A door lever's 16 mm brass shank turns in a brass plate, and the two must not rub. Please design what goes between them.

Take the plate's hub face as datum. The hub is 20.9 mm across with an 18 mm hole, which opens into a spring's well 4.5 mm below the face. The lever's shoulder, 20.6 mm across, runs 0.8 mm above the face, and a 0.4 mm fillet joins it to the shank.

A washer pulls the shoulder down with 25 N all the time. The shank swings 42° and back, 100,000 times, in dry rooms. A short 500 N pull on the grip, 50 mm off the axis, also tilts the shank until the spindle takes the moment. The lever should feel free but not loose. The piece must stay put without glue. Quantity: 20,000 a year.

Unfilled acetal slides on brass without lubrication, and injection moulding gives sleeve and flange in one piece.

The sleeve is 18.1 mm across, 0.1 mm over its hole, so it holds by its press fit. That squeeze closes the moulded 16.2 mm bore to about 16.1 mm, which leaves the shank 0.1 mm of play. The wall is 0.95 mm and the flange 0.8 mm, near enough alike to cool evenly.

The sleeve is 4.4 mm long and so ends 0.1 mm short of the spring's well. A 0.3 mm chamfer leads it into the hole. Another at the front of the bore clears the fillet under the lever's shoulder.

The flange matches the shoulder's 20.6 mm and keeps it off the hub. It is the weak spot in the 500 N pull, which has to be tested with the spindle supported at its far end.

The model, in CadQuery:

```python
"""Bush."""

import cadquery as cq

CHAMFER = 0.3
BORE_D = 18  # seat of the bush
FLANGE_D, FLANGE_T = 20.6, 0.8
SLEEVE_L = 4.4  # ends short of the spring's well
BUSH_PLAY, SEAT_GRIP = 0.2, 0.1  # as moulded; pressed into the plate, it leaves the shank 0.1 of play
SHANK_D = 16

bush = (
    cq.Workplane("XY")
    .circle(FLANGE_D / 2)
    .extrude(FLANGE_T)
    .faces("<Z")
    .workplane()
    .circle((BORE_D + SEAT_GRIP) / 2)
    .extrude(SLEEVE_L)
    .faces("<Z")
    .edges()
    .chamfer(CHAMFER)
    .faces(">Z")
    .workplane()
    .hole(SHANK_D + BUSH_PLAY)
    .faces(">Z")
    .edges(cq.selectors.RadiusNthSelector(0))
    .chamfer(CHAMFER)
)

result = bush
```
